- Turns a cord's pull into torque at a robot's elbow; it swings through about 118°.
- Datum: elbow axis on the part's inner face; x rear, y up, w outward.
- Cord Ø0.8, up to 56 N, comes straight down at x = −57.5, w = 4, and must keep that lever throughout. It ends here, and its tail goes on to a take-up reel.
- Reel Ø22, bore 6.35, centred at x −40, y −1, from w = 0.6 to 8; fitted from the inner face, where a screw keeps it. Its spring hooks to the part.
- Metal bracket on w = 11: x −13.5 to 12.5, y ±13.5, then a nose to x = −57, up to y ±14.3, with a keel 8 wide and 1 deep under it. Four M3 screws at x ±8.3, y ±9.3.
- A Ø15 hub passes through on the axis.
- A fixed sensor board needs 3 mm of depth within 23 of the axis.
- Removable bracket; 5 a year.

The constant lever asks for a round rim: the cord lies at 57.5 mm in a 3 mm groove, with the edge at 62.5. Groove, reel pocket and raised bracket seat lie on different faces, so I print the part in PA12 and only drill the cord's hole.

The plate is 8 mm thick with a window in its front to save weight. When the forearm hangs straight, the cord touches the rim as far as 89° above the −x axis. An upper horn rounded at 12 mm, with its back at x = −1.5, would end the round rim at 74.5°. Over about the last 15° the groove would drop with the horn and the lever would fall to 55.9 mm, which misses the constant lever by 1.6 mm, or 3%. So I round the horn at 6 mm and set its back at x = 6: the rim is round up to 90°, and the cord always runs on at 57.5 mm between full flanges. This longer horn would run 5 mm into the gear motor above it. I therefore ask the drive's designer to hang the motor 7 mm higher on its cord, which leaves a gap of 2 mm.

In the lower horn the cord goes half round a post, at a radius of 4 mm, before its knot. Friction there takes part of the pull, and a 6 mm wall holds the knot. A channel leads the tail to the reel, which turns on a printed post slotted for its spring.

The torque is 56 × 0.0575 = 3.2 N m. Four M3 inserts, 12.5 mm from the axis, take 65 N each. The recess for the board is 3.4 mm deep.

CAD program (CadQuery, mm):

```python
"""Far sector. It is the near one mirrored, so w points along -z."""

import math
import cadquery as cq

PRINT_PLAY = 0.35  # of seats in printed nylon that aren't drilled or reamed
CLEARANCE = {2: 2.4, 3: 3.4, 4: 4.5, 5: 5.5}  # holes for M2 to M5
TAPPING_PILOT = 1.7  # for ST2.2 screws in nylon
BOARD_ROOM = (48, 3.4)
MAGNET_SIZE = (15, 10, 5)
SECTOR_Y, SECTOR_T, SECTOR_R, SECTOR_HUB_R, SECTOR_EDGE = 24, 8, 62.5, 22, 1.5
HORN_R, HORN_BACK, RIM_END = 6, 6, -13  # the first two are equal, so the rim is round up to 90 degrees; the cord touches it up to 89
LOWER_HORN = ((-49.5, -33), (-38, -21), (-15, -20.5))
WINDOW_R, WINDOW_BACK, WINDOW_SILL = 54, -10.5, ((-10.5, 23.5), (-56, 12))
CORD_D, CORD_R, GROOVE_W = 0.8, 57.5, 3
POST_R, POST_ANGLE, KNOT_HOLE, KNOT_WALL, KNOT_POCKET = 4, -27, 1, 6, (4.5, 6.2)  # the cord turns back round a post in the lower horn and is knotted behind a wall
REEL_AT = (-40, -1)
REEL_D = 22
REEL_BARREL = 16
REEL_Z = (0.6, 8)
REEL_PLAY = 0.3
REEL_POST = 6
REEL_WEB = (2.4, 4.6)
HOOK_L = 1
HOOK_SLOTS = (0.8, 1.5)
PAD_H, PAD_NOSE, PAD_FOOT, PAD_CREST, PAD_HUB_R = 10.5, -40.5, (13.5, -16), (9.5, -13.5), 20.5
BRASS_Y = 35
BRASS_CREST = 13
BRASS_PLATE = (-13.5, 12.5, 13.5)
BRASS_NECK = 8.5
BRASS_NOSE = (-57, -41, 14.3)
BRASS_R = 2
BRASS_KEEL = (8, 1)
BRASS_SCREWS = (16.6, 18.6)
INSERT_D = 4
INSERT_L = 5


def sin(degrees):
    return math.sin(math.radians(degrees))


def cos(degrees):
    return math.cos(math.radians(degrees))


def polar(radius, angle):
    return radius * cos(angle), radius * sin(angle)


def rounded(sketch, *corners):
    """Fillets the corner nearest to each point with its own radius."""
    for (x, y), radius in corners:
        nearest = cq.selectors.NearestToPointSelector((x, y, 0))
        sketch = sketch.reset().faces().vertices(nearest).fillet(radius)
    return sketch.reset()


def brass_outline(play=0.0):
    (front, rear, half), (nose, neck, nose_half) = BRASS_PLATE, BRASS_NOSE
    outer, inner = BRASS_R + play, BRASS_R + 0.7 - play
    upper = [
        ((rear + play, half + play), outer),
        ((front - play, half + play), outer),
        ((front - play, BRASS_NECK + play), inner),
        ((neck + play, BRASS_NECK + play), inner),
        ((neck + play, nose_half + play), outer),
        ((nose - play, nose_half + play), outer),
    ]
    corners = upper + [((x, -y), radius) for (x, y), radius in reversed(upper)]
    points = [at for at, _ in corners]
    return rounded(cq.Sketch().polygon([*points, points[0]]), *corners)


def pad_outline(height, radius, upper, lower):
    """A hub with two tangents that run forward to the brass bracket's nose."""
    def touch(y, way):
        return polar(radius, math.degrees(math.atan2(y, PAD_NOSE) - way * math.acos(radius / math.hypot(PAD_NOSE, y))))
    return (
        cq.Workplane("XY", origin=(0, 0, height))
        .moveTo(*touch(lower, -1))
        .threePointArc((radius, 0), touch(upper, 1))
        .lineTo(PAD_NOSE, upper)
        .lineTo(PAD_NOSE, lower)
        .close()
        .val()
    )


def on_sector(radius, angle):
    """A place at an angle above the -x axis."""
    return polar(radius, 180 - angle)


def window_outline():
    top = (WINDOW_BACK, SECTOR_R)
    window = (
        cq.Sketch()
        .polygon([top, (-SECTOR_R, SECTOR_R), *reversed(WINDOW_SILL), top])
        .circle(WINDOW_R, mode="i")
    )
    return rounded(window, ((WINDOW_BACK, WINDOW_R), 4), (WINDOW_SILL[0], 3), (WINDOW_SILL[1], 8))


def sector_outline():
    crown = (HORN_BACK, math.sqrt(SECTOR_R**2 - HORN_BACK**2))
    neck = (HORN_BACK, SECTOR_HUB_R + 2)
    rim_end = on_sector(SECTOR_R, RIM_END)
    outline = (
        cq.Sketch()
        .arc(crown, on_sector(SECTOR_R, 30), rim_end)
        .segment(LOWER_HORN[0])
        .segment(LOWER_HORN[1])
        .segment(LOWER_HORN[2])
        .segment(polar(SECTOR_HUB_R, -100))
        .arc((SECTOR_HUB_R, 0), polar(SECTOR_HUB_R, 60))
        .segment(neck)
        .close()
        .assemble()
    )
    return rounded(outline, (crown, HORN_R), (rim_end, 40), (LOWER_HORN[0], 5), (LOWER_HORN[1], 6), (LOWER_HORN[2], 30), (neck, 3))


def cord_post():
    """In the groove's middle plane, with x outward: the cord arrives at +x, goes half round and leaves from -x toward -y."""
    x, y = on_sector(CORD_R - POST_R, POST_ANGLE)
    return cq.Location((x, y, SECTOR_T / 2), (0, 0, 1), 180 - POST_ANGLE)


def groove(radius, height, depth, angle=360):
    """For a cord that lies at this radius."""
    return (
        cq.Workplane("XZ")
        .moveTo(radius + (depth - CORD_D) / 2, height)
        .slot2D(depth, GROOVE_W)
        .revolve(angle, (0, 0, 0), (0, 1, 0))
    )


def post_groove():
    return cq.Workplane(obj=groove(POST_R, 0, 2 * GROOVE_W, 180).val().moved(cord_post()))


def knot_hole():
    hole = cq.Workplane("XZ", origin=(-POST_R, 1, 0)).circle(KNOT_HOLE / 2).extrude(KNOT_WALL + 2)
    return cq.Workplane(obj=hole.val().moved(cord_post()))


def reel_entry():
    """Where the cord meets the reel's barrel."""
    return REEL_AT[0] - (REEL_BARREL + CORD_D) / 2, REEL_AT[1]


def reel_room():
    """The reel's pocket round its post, and the way along which the knot is drawn to it."""
    knot = (cord_post() * cq.Location((-POST_R, -KNOT_WALL - KNOT_POCKET[0] / 2, 0))).toTuple()[0]
    entry = reel_entry()
    dx, dy = entry[0] - knot[0], entry[1] - knot[1]
    floor = REEL_Z[1] + REEL_PLAY
    reel = cq.Workplane("XY", origin=(*REEL_AT, 0))
    return (
        cq.Workplane("XY")
        .moveTo(knot[0] + dx / 2, knot[1] + dy / 2)
        .slot2D(math.hypot(dx, dy) + KNOT_POCKET[0], KNOT_POCKET[0], math.degrees(math.atan2(dy, dx)))
        .extrude(KNOT_POCKET[1])
        .union(cq.Workplane(reel.plane).circle(REEL_D / 2 + PRINT_PLAY).extrude(floor))
        .cut(cq.Workplane("XY", origin=(*REEL_AT, REEL_WEB[0] - REEL_PLAY)).circle(REEL_POST / 2).extrude(floor))
        .union(cq.Workplane(reel.plane).moveTo(REEL_POST / 2, 0).rect(2 * HOOK_L, HOOK_SLOTS[0]).extrude(floor))
        .union(cq.Workplane(reel.plane).circle(TAPPING_PILOT / 2).extrude(BRASS_Y - SECTOR_Y))
    )


def make_near_sector():
    seat = BRASS_Y - SECTOR_Y
    sector = (
        cq.Workplane("XY")
        .placeSketch(sector_outline())
        .extrude(SECTOR_T)
        .cut(cq.Workplane("XY").placeSketch(window_outline()).extrude(SECTOR_T))
        .faces("|Z")
        .edges()
        .fillet(SECTOR_EDGE)
    )

    pad = cq.Solid.makeLoft([
        pad_outline(SECTOR_T - 2, SECTOR_HUB_R - 0.2, *PAD_FOOT),
        pad_outline(SECTOR_T + PAD_H, PAD_HUB_R, *PAD_CREST),
    ])
    brass_foot = cq.Workplane("XY", origin=(0, 0, SECTOR_T - 1)).placeSketch(brass_outline(-0.3)).extrude(seat - SECTOR_T + 1)
    brass_room = cq.Workplane("XY", origin=(0, 0, seat)).placeSketch(brass_outline(0.3)).extrude(BRASS_CREST)
    keel_depth = BRASS_KEEL[1] + PRINT_PLAY
    keel_room = cq.Workplane("XY", origin=(BRASS_NOSE[0] - PRINT_PLAY, 0, seat - keel_depth)).box(
        BRASS_PLATE[0] - BRASS_NOSE[0] + 2 * PRINT_PLAY,
        BRASS_KEEL[0] + 2 * PRINT_PLAY,
        keel_depth,
        centered=(False, True, False),
    )
    sector = sector.union(cq.Workplane(obj=pad)).union(brass_foot).cut(brass_room).cut(keel_room)

    sector = (
        sector
        .cut(groove(CORD_R, SECTOR_T / 2, 4 * GROOVE_W))
        .cut(post_groove())
        .cut(knot_hole())
        .cut(reel_room())
    )

    return (
        sector
        .copyWorkplane(cq.Workplane("XY", origin=(0, 0, seat)))
        .rarray(*BRASS_SCREWS, 2, 2)
        .cboreHole(CLEARANCE[3], INSERT_D, INSERT_L, INSERT_L + 1)
        .moveTo(0, 0)
        .hole(MAGNET_SIZE[0] + PRINT_PLAY)
        .cut(cq.Workplane("XY").circle(BOARD_ROOM[0] / 2).extrude(BOARD_ROOM[1]))
    )


result = make_near_sector().mirror("XY")
```
